- One of the main springs that throw a small robot into the air. It must store at least 150 mJ over a crank swing of 96°, with a peak of no more than 150 N mm.
- Datum: crank axis, x forward, y up, leg open. Depths run from the middle plane to the far side.
- It sits round a 10 mm drum, between depths 9 and 15.3 mm.
- Moving end: bears on a rounded corner of the crank, radius 1.4 mm, centred at (−10.6, 1.8), depth 8.8 to 12.6 mm.
- Fixed end: bears on a 2.6 mm peg at (−5.1, −11.6), depth 13.6 to 16.2 mm.
- Seen from the near side, the crank winds it clockwise.
- 1,000 jumps, indoors. 5 a year.

Starting from zero torque, a spring with a 150 N mm peak would store only ½ × 150 × 1.68 = 126 mJ. So this one is preloaded.

Music wire of 1 mm, in 4.95 turns at 12 mm mean diameter, gives 52.5 N mm/rad. Wound 58° with the leg open and 154° at the crouch, it goes from 53 to 141 N mm and stores 163 mJ. The bending stress is 32 × 141 / π = 1,440 MPa; such wire breaks above 2,200 MPa. Life is to be tested.

It is coiled left-handed, so winding closes the coil. The bore then shrinks from 11 to 10.39 mm and still clears the drum. A pitch of 1.05 mm keeps the turns just apart with the leg open; at the crouch they close up.

The moving leg is 8.2 mm long. The fixed one runs straight for 11 mm, past the peg, then bends 47° into a 5 mm prong.

The program draws the spring as it sits with the leg open, already wound 58°. It must be coiled to its free shape: 4.79 turns at 12.4 mm mean diameter and 1.085 mm pitch, with the moving leg turned back 58°, anticlockwise seen from the near side. Coiled as drawn, it would have no preload and store only ½ × 52.5 × 1.68² = 74 mJ.

CAD program (FreeCAD, mm):

```python
"""Far outer torsion spring, drawn as it sits with the leg open, wound 58°; this is not its free shape.

The origin is on the crank axis, 9.6 mm deep, and z runs toward the near side.
"""

import math
import FreeCAD as App
import Part
from FreeCAD import Vector


def polar(length, angle):
    return Vector(length * math.cos(math.radians(angle)), length * math.sin(math.radians(angle)), 0)


def heading(way):
    return math.degrees(math.atan2(way.y, way.x))


WING_R = 1.4
WING_CORNER = Vector(-10.6, 1.8, 0)
WIRE = 1
RADIUS = 6
PITCH = 1.05
COILS = 5
MOVING_LEG = 8.2
ANGLE = 104
FIXED_LEG = 11
HOOK = 47
PRONG = 5
HOOK_R = 2


def lift(point, z):
    return point + Vector(0, 0, z)


def moving_angle():
    """Of the leg that lies on the wing."""
    return heading(WING_CORNER) - math.degrees(math.asin((RADIUS + WIRE / 2 + WING_R) / WING_CORNER.Length))


def coil_angle():
    return 360 * COILS + ANGLE - moving_angle()


def spring_path(side):
    """The wire from the tip of the moving leg, on z = 0, to the tip of the prong; the coil climbs toward side."""
    up, wound = moving_angle(), coil_angle()
    start, rise = polar(RADIUS, up + 90), side * PITCH * wound / 360
    end, down = lift(polar(RADIUS, ANGLE + 90), rise), ANGLE + 180
    hook = end + polar(FIXED_LEG, down)
    centre = hook + polar(HOOK_R, down - 90)
    prong = centre + polar(HOOK_R, down + 90 - HOOK)
    steps = 16 * COILS
    # The poles of a cubic spline lie a little outside the helix; the end ones lie in line with the legs
    step = math.radians(wound / steps)
    pole_r = 3 * RADIUS / (2 + math.cos(step))
    reach = pole_r * math.sin(step) / 3
    poles = [start, start - polar(reach, up)]
    poles += [lift(polar(pole_r, up + 90 + wound * k / steps), rise * k / steps) for k in range(1, steps)]
    poles += [end - polar(reach, down), end]
    helix = Part.BSplineCurve()
    helix.buildFromPolesMultsKnots(poles, [4] + [1] * (steps - 1) + [4], [float(k) for k in range(steps + 1)], False, 3)
    return Part.Wire([Part.LineSegment(start + polar(MOVING_LEG, up), start).toShape(),
                      helix.toShape(),
                      Part.LineSegment(end, hook).toShape(),
                      Part.Arc(hook, centre + polar(HOOK_R, down + 90 - HOOK / 2), prong).toShape(),
                      Part.LineSegment(prong, prong + polar(PRONG, down - HOOK)).toShape()])


side = -1

path = spring_path(side)
leg = path.Edges[0]
section = Part.makeCircle(WIRE / 2, leg.valueAt(leg.FirstParameter), leg.tangentAt(leg.FirstParameter))

result = path.makePipeShell([Part.Wire([section])], True, False)
Part.show(result)
```
